At a robot's elbow this part carries the whole forearm from the elbow drive's output. The datum is where the elbow axis crosses the forearm's axis: the output face lies 40 mm to one side, with a 16 mm pilot, six M4 threads and two 4 mm pins on a 30 mm circle, and the forearm's own drive, 56 mm in diameter, hangs with its rear face 52 mm below, with four M3 threads on a 48 mm circle and a cable socket 11 mm off centre. A 4 mm cable leaves the elbow drive's hollow shaft and must run on through the forearm drive's, with a branch to that socket, and a cover is screwed on from above at 34 mm toward the output side, 11 mm to front and back. The hand holds 5 kg 347 mm from the elbow, and sideways moments reach 82 N m; a hundred a year, indoors.

Two faces at right angles call for an L, so I saw it from 7075 angle and mill each leg from its outer face. The elbow drive seats on the upright leg's inner face, which an extrusion leaves neither flat nor square enough, so that face is milled as well. That wastes far less than a solid block and has no weld to distort.

Both legs are 7 mm thick. The upright leg is weakest just above the corner, where it is 40 mm wide less a 6.4 mm cable slot. The 82 N m sideways moment has fallen to about 72 there, and with a section modulus of 33.6 × 7² / 6 = 274 mm³ the stress is about 263 MPa. 6061 yields at about 276, so 7075 is needed.

The inner corner lies just below that section, and if it were sharp, repeated bending would start a crack there. So it has a 3 mm radius, left by a cutter with that corner radius as it mills the upright leg's inner face; the heads of the cover's screws, 6 mm from the upright leg to their middles, just leave room for it.

The slot runs down from the pilot hole and lets the cable turn toward the forearm. It cuts through the corner's radius as well, which would otherwise leave a sharp lip against the cable. A 13 mm wide window in the lower leg clears the shaft and the socket. The M4 heads are sunk 3 mm, which leaves 4 mm under them.

The model, in build123d:

```python
"""Forearm bracket. The origin is the shoulder's centre, 240 mm above the brief's datum; z runs up the arm, and the elbow drive's output face is toward -x."""

import math
from collections import namedtuple
from dataclasses import dataclass
from build123d import *

Thread = namedtuple("Thread", "pitch clearance counterbore head")
THREAD = {2: Thread(0.4, 2.4, 4.4, 3.8), 2.5: Thread(0.45, 2.9, 5, 4.5), 3: Thread(0.5, 3.4, 6, 5.5), 4: Thread(0.7, 4.5, 7.5, 7),
          5: Thread(0.8, 5.5, 9, 8.5), 6: Thread(1, 6.6, 11, 10), 8: Thread(1.25, 9, 14, 13)}


@dataclass(frozen=True, kw_only=True)
class Mounting:
    """What the links see of a joint drive."""

    name: str
    d: float
    length: float
    proud: float  # the hub's face over the nose
    flange: float
    pilot: float
    way: float  # the bore for the cable
    count: int  # screws on each circle
    out_m: float
    out_pcd: float
    case_m: float
    case_pcd: float
    cover_m: float
    cover_pcd: float
    socket_y: float
    pin: float  # two spring pins key the link to the output
    rated: float  # N m
    peak: float
    ratio: int
    dish: float = 0  # how far the cover's middle stands out past its rim
    brake: bool = False

    rim_z = property(lambda s: s.dish - s.length)


@dataclass(frozen=True, kw_only=True)
class Actuator(Mounting):
    """A bought hollow-shaft joint actuator, for the arms, the ankles and the neck."""

    speed: float
    watts: int
    grams: int
    seams: tuple  # of its nose and its cover, behind the output face

    hub_z = property(lambda s: -3.5 * s.out_m)
    pin_z = -6


ARM_DRIVE = Actuator(name="Arm", d=74, length=74, proud=2, flange=45, pilot=16, way=8.5, count=6, out_m=4, out_pcd=30, case_m=3, case_pcd=65, cover_m=3, cover_pcd=67, socket_y=16, pin=4,
                     rated=42, peak=82, ratio=120, brake=True, speed=200, watts=210, grams=1100, seams=(26.5, 70.5))
WRIST_DRIVE = Actuator(name="Wrist", d=56, length=58, proud=2, flange=30, pilot=10, way=5, count=4, out_m=3, out_pcd=18, case_m=2.5, case_pcd=47, cover_m=3, cover_pcd=48, socket_y=11, pin=2.5,
                       rated=7, peak=20, ratio=100, speed=300, watts=50, grams=500, seams=(26.5, 54.5))
UPPER_ARM = 240
ARM_WALL = 7
FOREARM_TOP = 52
ELBOW_OUT = 34
ELBOW_IN = ELBOW_OUT - ARM_DRIVE.length
TURN_Z = -UPPER_ARM - FOREARM_TOP - WRIST_DRIVE.length
CUFF_SCREWS = [(-34, -11), (-34, 11)]
ADD = Mode.ADD
CUT = Mode.SUBTRACT
X, Y, Z, O = Vector(1, 0, 0), Vector(0, 1, 0), Vector(0, 0, 1), Vector(0, 0, 0)
SKETCH_PLANE = {"x": Plane.YZ, "y": Plane.XZ, "z": Plane.XY}


def toward(point, way):
    """A place at point whose z runs along way."""
    return Location(Plane(Vector(point), z_dir=Vector(way)))


def polar(radius, angle):
    return radius * math.cos(math.radians(angle)), radius * math.sin(math.radians(angle))


def circle_of(pcd, count, z=0.0):
    """A bolt circle about z that leaves the y axis free."""
    return [(*polar(pcd / 2, 90 + (k + 0.5) * 360 / count), z) for k in range(count)]


def moved(place, points):
    return [(place * Pos(*p)).position for p in points]


def belt(wheels):
    """A sketch whose edge runs anticlockwise round circles (u, v, r); r < 0 is a hollow, r = 0 a corner."""
    runs = []
    for (u0, v0, r0), (u1, v1, r1) in zip(wheels, [*wheels[1:], wheels[0]]):
        heading = math.atan2(v1 - v0, u1 - u0) + math.asin((r1 - r0) / -math.hypot(u1 - u0, v1 - v0))
        nu, nv = math.sin(heading), -math.cos(heading)
        runs.append(((u0 + r0 * nu, v0 + r0 * nv), (u1 + r1 * nu, v1 + r1 * nv), heading))
    with BuildSketch() as sketch:
        with BuildLine():
            for (a, b, heading), (c, _, _) in zip(runs, [*runs[1:], runs[0]]):
                Line(a, b)
                if math.dist(b, c) > 1e-6:
                    TangentArc(b, c, tangent=(math.cos(heading), math.sin(heading)))
        make_face()
    return sketch.sketch


def prism(axis, sketch, low, high, mode=ADD):
    """Extrudes a sketch from low to high along "x" (drawn in y, z), "y" (in x, z) or "z" (in x, y)."""
    way = {"x": X, "y": Y, "z": Z}[axis]
    extrude(Pos(way * low) * SKETCH_PLANE[axis].location * sketch, high - low, way, mode=mode)


def spun(profile):
    """The solid of revolution of a profile of (diameter, z)."""
    return Solid.revolve(Face(Wire.make_polygon([(d / 2, 0, z) for d, z in profile])), 360, Axis.Z)


def sink(steps, points, way):
    """Holes that enter at points on a face that looks along way; steps: (diameter, depth), the widest first."""
    profile, top = [(0, 0)], 0
    for d, depth in steps:
        profile, top = [*profile, (d, -top), (d, -depth)], depth
    add([toward(p, way) * spun([*profile, (0, -top)]) for p in points], mode=CUT)


def bore(d, points, way, depth):
    sink([(d, depth)], points, way)


def clear(m, points, way, depth, sunk=0.0):
    """Clearance holes for screws, counterbored by sunk."""
    sink([(THREAD[m].counterbore, sunk)] * bool(sunk) + [(THREAD[m].clearance, depth)], points, way)


INWARD = Location(Plane(O, x_dir=-Y, z_dir=-X))
DOWNWARD = Location(Plane(O, x_dir=-X, z_dir=-Z))


def pin_spots(s, z):
    return [(*polar(s.out_pcd / 2, 90 + side * 360 / s.count), z) for side in (1, -1)]


def cover_spots(s, z):
    """A dished cover's screws stand between those of the nose."""
    return moved(Rot(0, 0, 180 / s.count * bool(s.dish)), circle_of(s.cover_pcd, s.count, z))


def on_hub(s, at, thickness, sunk=0.0, groove=0.0, root=0.0):
    """The holes by which a link sits on a drive's hub, and a groove that leads the cable away; at: the drive's place; root: a corner radius that the groove cuts too."""
    way = (at * Pos(Z)).position - at.position
    bore(s.pilot, moved(at, [(0, 0, thickness)]), way, thickness)
    clear(s.out_m, moved(at, circle_of(s.out_pcd, s.count, thickness)), way, thickness, sunk)
    bore(s.pin, moved(at, pin_spots(s, thickness)), way, thickness)
    if groove:
        extrude(at * Pos(0, 0, -root) * belt([(0, 0, 3.2), (0, -groove, 3.2)]), thickness + root, way, mode=CUT)


def on_cover(s, at, thickness, reach=0.0):
    """The holes by which a bracket carries a drive by its cover, with a window for cable and socket."""
    way, z = at.position - (at * Pos(Z)).position, -s.length - thickness
    clear(s.cover_m, moved(at, cover_spots(s, z)), way, thickness)
    extrude(at * Pos(0, 0, z) * belt([(0, -s.socket_y, 6.5), (0, reach or s.socket_y, 6.5)]), thickness, -way, mode=CUT)


ELBOW_DRIVE = Pos(ELBOW_IN, 0, -UPPER_ARM) * INWARD
TURN_DRIVE = Pos(0, 0, TURN_Z) * DOWNWARD * Rot(0, 0, 90)

inner, half, low = ELBOW_IN - ARM_WALL, 20, -UPPER_ARM - FOREARM_TOP
top, root = low + ARM_WALL, 3  # the lower leg's upper face, and the radius where it meets the upright leg
with BuildPart() as bracket:
    prism("x", belt([(0, -UPPER_ARM, 32), (-half, top + root, 0), (-half, low, 0), (half, low, 0), (half, top + root, 0)]), inner, ELBOW_IN)
    prism("z", belt([(0, 0, WRIST_DRIVE.d / 2), (ELBOW_IN + root, half, 0), (inner, half, 0), (inner, -half, 0), (ELBOW_IN + root, -half, 0)]), low, top)
    prism("y", belt([(ELBOW_IN + 8, top, 0), (ELBOW_IN + root, top + root, -root), (ELBOW_IN, top + 8, 0), (ELBOW_IN - 1, top - 1, 0)]), -half, half)  # the inner corner's radius
    on_hub(ARM_DRIVE, ELBOW_DRIVE, ARM_WALL, sunk=3, groove=41, root=root)
    on_cover(WRIST_DRIVE, TURN_DRIVE, ARM_WALL)
    clear(3, [(x, y, low + ARM_WALL) for x, y in CUFF_SCREWS], Z, ARM_WALL)

result = bracket.part
```
